One of two crossing blades in hand shears that cut a zigzag edge in cloth; this one carries the thumb's loop. Measure from the pivot axis, tip toward −x, with z = 0 where the toothed rows mesh.

- Pivot bolt: 6.02 mm seat, pressed in; its 12 mm head bears on the outer face.
- A washer bears on the inner face, at z = −2.5.
- The opposing row has 90° teeth, 2.4 mm deep, in rings about the pivot with crests at 20, 24.8, 29.6 mm and so on. It bows 0.35 mm toward this blade at 93 mm. Its edge passes 8.4 mm off the pivot at the first tooth and 0.7 mm at the tip.
- Cut from 20 mm to at least 85 mm out, edges touching throughout.
- A moulded handle begins at x 30.5, y −16.5, and must not pull off. Its loop centres on x 80, y −44 and takes 100 N.
- Steam and damp hands.
- 50,000 a year.

The teeth need depth at the edge, but the rest of the blade does not, so I blank it from 2.5 mm strip and turn up a flange. Stainless 420 hardens for the edge and stands the steam.

The flange leans outward by 10°, so the punch comes out and the crests bite first. Its 2 mm inside bend is tight for this steel and needs watching. The tooth rings have roots where the other row has crests, and the same 0.35 mm bow, so the tips stay pressed together. The flanks fall away by 2° behind the edge. Teeth are milled soft, then bore, flanks and shearing face are ground hard, which removes the quench's warp.

Behind the pivot the shank turns 35° toward the loop. It is narrowest, 11 mm, near the mouth of the plastic. There 100 N on a 55 mm lever gives 6 × 5500 / (2.5 × 11²) ≈ 110 MPa, leaving out the flange. A 4.5 mm hole in the tang lets the plastic run through and lock.

The part in CadQuery (millimetres):

```python
"""Thumb blade."""

from math import asin, cos, hypot, radians, sin, sqrt, tan
import cadquery as cq

STRIP = 2.5
GAP = 5  # between the two plates
FACE = GAP / 2 + STRIP  # outer face of a plate
BEND_R = 2  # inside
REACH = 93  # pivot to tip
SPAN = 30  # width of the plate before its outline is cut
EDGE_R, EDGE_APEX = 740, (20, -9.4)  # the cutting edge is one arc
EDGE_CENTRE = cq.Vector(EDGE_APEX[0], EDGE_APEX[1] + EDGE_R, 0)
BACK_Y, TIP_Y, TIP_R, BACK_X = 9.5, 6.2, 3, -10  # the back curves from BACK_X to the tip
CRANK, CRANK_R, CRANK_X = 35, 14, 9.5  # the thumb blade's shank
STEP, STEP_X = 0.8, (18, 19)  # behind the pivot the flange steps down
THUMB_SHANK = [(18.5, BACK_Y, 1.3), (25.5, -3, 40), (33.5, -12.5, 5)]  # corners: x, y, radius
THUMB_TANG = [(58, -23.5, 2), (50, -28.5, 5), (55.5, -45, 0)]
KEY_D = 4.5
THUMB_KEY = (41.5, -22.5)
BORE = 6
PITCH = 4.8
DEPTH = PITCH / 2  # flanks at 90 degrees
FIRST_R, FLANKS = 20, 31
THUMB_FIRST = -1
LAND_R, LAND_DROP = FIRST_R - PITCH / 4, 0.1  # the plain lands pass clear, and the first flank leads the edges on
BOW = 0.35  # at the tip
RELIEF = 2  # the teeth fall away behind the edge, so that the rows touch where they cut
BEVEL = 10  # lean of the flange and of its ground shearing face
BEVEL_STOCK = 0.3  # what the wheel takes off the flange
BEVEL_END, WHEEL_R = -14, 40  # where the wheel runs out


def edge_point(x):
    return x, EDGE_APEX[1] + EDGE_R - sqrt(EDGE_R**2 - (x - EDGE_APEX[0]) ** 2)


def edge_arc(end_x):
    """The edge's arc, from beyond the tip to end_x."""
    start_x = -REACH - 5
    return (
        cq.Workplane("XY")
        .moveTo(*edge_point(start_x))
        .threePointArc(edge_point((start_x + end_x) / 2), edge_point(end_x))
    )


def flange_path():
    """The line of the flange: the edge's arc, then the shank, turned by CRANK degrees."""
    knee = cq.Vector(*edge_point(CRANK_X), 0)
    shank = cq.Vector(cos(radians(CRANK)), -sin(radians(CRANK)), 0)
    right = cq.Vector(shank.y, -shank.x, 0)
    # the bend of radius CRANK_R touches the edge's arc and the shank
    offset = knee + right * CRANK_R - EDGE_CENTRE
    along = offset.dot(shank)
    run = sqrt(along**2 - offset.dot(offset) + (EDGE_R + CRANK_R) ** 2) - along
    bend_start = EDGE_CENTRE + (offset + shank * run) * (EDGE_R / (EDGE_R + CRANK_R))
    bend_end = knee + shank * run
    end = knee + shank * 60
    return (
        edge_arc(bend_start.x)
        .tangentArcPoint((bend_end.x, bend_end.y), relative=False)
        .lineTo(end.x, end.y)
        .wire()
    )


def bevel_path():
    """The cutting edge at z = 0, and the wheel's run-out at its heel."""
    x, y = edge_point(BEVEL_END)
    heading = asin((x - EDGE_APEX[0]) / EDGE_R)
    turned = heading - radians(12)
    end = (
        x + WHEEL_R * (sin(heading) - sin(turned)),
        y + WHEEL_R * (cos(turned) - cos(heading)),
    )
    return edge_arc(BEVEL_END).tangentArcPoint(end, relative=False).wire()


def across():
    """The plane of a section at the tip: x into the blade, y up."""
    start = cq.Vector(*edge_point(-REACH - 5), 0)
    inward = EDGE_CENTRE - start
    return cq.Plane(start, inward, inward.cross(cq.Vector(0, 0, 1)))


def flange_face(z, inside=False):
    """A point of the formed flange's outer or inner face, in such a section."""
    return inside * STRIP / cos(radians(BEVEL)) - BEVEL_STOCK - z * tan(radians(BEVEL)), z


def round_corners(sketch, corners):
    for x, y, radius in corners:
        sketch = sketch.reset().vertices(cq.selectors.NearestToPointSelector((x, y, 0))).fillet(radius)
    return sketch.reset()


def blade_plan(corners):
    """Tip, back, shank and tang; on the flange's side it runs outside the metal."""
    plan = cq.Workplane("XY").moveTo(*corners[-1][:2])
    for x, y, _ in reversed(corners[:-1]):
        plan = plan.lineTo(x, y)
    plan = (
        plan.lineTo(BACK_X, BACK_Y)
        .tangentArcPoint((-REACH, TIP_Y), relative=False)
        .lineTo(-REACH, corners[-1][1])
        .close()
    )
    return round_corners(cq.Sketch().face(plan.val()), [(-REACH, TIP_Y, TIP_R), *corners[:-1]])


def flanged_strip(top):
    """Strip with its leading margin turned up to the height top."""
    heel, throat = flange_face(-FACE), flange_face(-GAP / 2, True)
    section = cq.Sketch().polygon(
        [heel, (SPAN, -FACE), (SPAN, -GAP / 2), throat, flange_face(top, True), flange_face(top), heel]
    )
    section = round_corners(section, [(*throat, BEND_R), (*heel, BEND_R + STRIP)])
    return cq.Workplane(across()).placeSketch(section).sweep(flange_path())


def zigzag(first):
    """The corners of a cutting edge, as radius and height."""
    radii = [FIRST_R + k * PITCH / 2 for k in range(FLANKS + 1)]
    return [(LAND_R, -LAND_DROP), *((r, first * (-1) ** k * DEPTH / 2 + BOW * (r / REACH) ** 2) for k, r in enumerate(radii))]


def tooth_profile(first):
    """The same corners about the axis of the rings, which leans by the relief."""
    c, s = cos(radians(RELIEF)), sin(radians(RELIEF))
    profile = []
    for r, z in zigzag(first):
        y = edge_point(-r)[1] - z * tan(radians(BEVEL))
        x = -sqrt(r**2 - y**2)
        profile.append((hypot(x, y * c - z * s), y * s + z * c))
    return profile


def blade(corners, key, first):
    plan = cq.Workplane("XY").placeSketch(blade_plan(corners)).extrude(2 * FACE, both=True)

    # ground shearing face
    lean = FACE * tan(radians(BEVEL))
    bevel = (
        cq.Workplane(across())
        .polyline([(lean, -FACE), (-lean, FACE), (-3, FACE), (-3, -FACE)])
        .close()
        .sweep(bevel_path())
    )

    # teeth
    relieved = cq.Plane((0, 0, 0), (0, cos(radians(RELIEF)), -sin(radians(RELIEF))), (1, 0, 0))
    profile = tooth_profile(first)
    teeth = (
        cq.Workplane(relieved)
        .polyline([(profile[0][0] - 1, FACE), *profile, (profile[-1][0], FACE)])
        .close()
        .revolve(180, (0, 0, 0), (0, 1, 0))
    )

    # land
    land = cq.Workplane("XY", origin=(0, 0, -LAND_DROP)).circle(LAND_R).extrude(FACE)

    # step behind the pivot
    step = (
        cq.Workplane("XZ")
        .polyline([(0, -LAND_DROP), (STEP_X[0], -LAND_DROP), (STEP_X[1], -STEP), (REACH, -STEP), (REACH, FACE), (0, FACE)])
        .close()
        .extrude(REACH, both=True)
    )

    bore = cq.Workplane("XY").circle(BORE / 2).extrude(2 * FACE, both=True)
    key_hole = cq.Workplane("XY").moveTo(*key).circle(KEY_D / 2).extrude(2 * FACE, both=True)

    return (
        flanged_strip(DEPTH)
        .intersect(plan)
        .cut(bevel)
        .cut(teeth)
        .cut(land)
        .cut(step)
        .cut(bore)
        .cut(key_hole)
    )


result = blade(THUMB_SHANK + THUMB_TANG, THUMB_KEY, THUMB_FIRST)
```
